- Upper plate of a spraying drone's centre frame. It closes the frame over four boom roots and carries the electronics. Datum: frame centre, x and y level.
- Boom clamps below, on the 45° diagonals: M3 bolts 112 and 170 mm out, 20 mm to either side of each diagonal.
- The same bolts pass through a 2.5 mm bottom plate, 40 mm below this one. The clamps fill the space between, and the inner ones are pinned to their booms.
- M3 posts below at (±137, ±30) and (±50, ±128).
- A deck of 176 x 152 mm lies flat on top, screwed through the plate into M3 posts below at (±80, ±36).
- A circuit board 132 mm across, centred below, must lift out through the plate.
- Flat room on top for a 50 mm receiver at (0, 102) and a 42 x 26 mm one at (0, -94).
- Load at full thrust: each boom pushes up with 1.5 kN at its outer clamp and pulls down with 1.3 kN at its inner one.
- Room inside the shell: x ±150, y ±148, corners cut at x + y = 264.
- Dry, under a cover. 240 a year.

The plate is flat with many holes, so I laser cut it from 6061-T6 sheet and anodise it. No tooling is needed for 240 a year.

The boom forces are large, and the clamp bolts only bring them in. The frame must carry them over the 58 mm between a boom's two clamps: 1.5 kN x 58 mm = 87 N m. Bent alone, this sheet would see some 700 MPa there, even over its full width of 185 mm, and 6061-T6 yields at about 275 MPa. But the clamps tie it to the bottom plate, and the two work as a box 42 mm deep: 87 N m / 42 mm = 2.1 kN along each plate. If a boom's two inner bolts pass on all of that, they press on the edges of their holes with 2100 N / (2 x 3 mm x 2 mm) = 175 MPa. So 2 mm is enough, as long as the clamp bolts are tight.

The outline is 292 x 286 mm with its corners cut at x + y = 254, so it follows the shell and still leaves metal outside the outer clamp bolts. All 28 screw holes are 3.4 mm, for M3 with clearance.

The hatch is 144 x 140 mm. It leaves 6 and 4 mm a side round the 132 mm board, and still stops 6 mm short of the deck's screw holes. Its corners have a 20 mm radius, so no sharp notch sits in the loaded sheet. The strips beyond the hatch take the two receivers.

The model, in FreeCAD:

```python
"""Top plate."""

import math
import FreeCAD as App
import Part
from FreeCAD import Vector

CLEAR = {3: 3.4, 4: 4.5, 5: 5.5}  # clearance holes
TOP_T = 2
PLATE_X, PLATE_Y, PLATE_DIAGONAL, PLATE_R = 146, 143, 254, 12
CLAMP_AT = (112, 170)
CLAMP_BOLT = 20
BRACKET_X = 137
BRACKET_Y = 30
SPACER_AT = (50, 128)
HATCH = (144, 140, 20)  # in the top plate; the distribution board comes out through it
LID_SCREWS = (160, 72)


def turned(x, y, degrees):
    c, s = math.cos(math.radians(degrees)), math.sin(math.radians(degrees))
    return x * c - y * s, x * s + y * c


def grid(dx, dy):
    return [(sx * dx / 2, sy * dy / 2) for sx in (-1, 1) for sy in (-1, 1)]


def outline(corners):
    """A face through (x, y, radius) corners, given anticlockwise."""
    points = [Vector(x, y, 0) for x, y, r in corners]
    arcs = []
    for i, (x, y, r) in enumerate(corners):
        corner = points[i]
        back = (points[i - 1] - corner).normalize()
        ahead = (points[(i + 1) % len(points)] - corner).normalize()
        half = back.getAngle(ahead) / 2
        length = r / math.tan(half)
        middle = corner + (back + ahead).normalize() * (r / math.sin(half) - r)
        arcs.append((corner + back * length, middle, corner + ahead * length))
    edges = []
    for i, (start, middle, end) in enumerate(arcs):
        edges.append(Part.LineSegment(arcs[i - 1][2], start).toShape())
        edges.append(Part.Arc(start, middle, end).toShape())
    return Part.Face(Part.Wire(edges))


def both_sides(corners):
    return corners + [(-x, y, r) for x, y, r in reversed(corners)]


def four_quarters(corners):
    """corners run clockwise through the first quarter."""
    return both_sides([(x, -y, r) for x, y, r in corners] + corners[::-1])


CLAMP_HOLES = [turned(r, s * CLAMP_BOLT, 45 + 90 * k) for k in range(4) for r in CLAMP_AT for s in (1, -1)]
BRACKET_HOLES = grid(2 * BRACKET_X, 2 * BRACKET_Y)
SPACER_HOLES, LID_HOLES = grid(2 * SPACER_AT[0], 2 * SPACER_AT[1]), grid(*LID_SCREWS)


def plate_outline():
    return outline(four_quarters([(PLATE_DIAGONAL - PLATE_Y, PLATE_Y, PLATE_R), (PLATE_X, PLATE_DIAGONAL - PLATE_X, PLATE_R)]))


plate = plate_outline().extrude(Vector(0, 0, TOP_T))
holes = [
    Part.makeCylinder(CLEAR[3] / 2, TOP_T, Vector(x, y, 0))
    for x, y in CLAMP_HOLES + BRACKET_HOLES + SPACER_HOLES + LID_HOLES
]
hatch = outline(four_quarters([(HATCH[0] / 2, HATCH[1] / 2, HATCH[2])])).extrude(Vector(0, 0, TOP_T))

result = plate.cut(holes + [hatch])
Part.show(result)
```
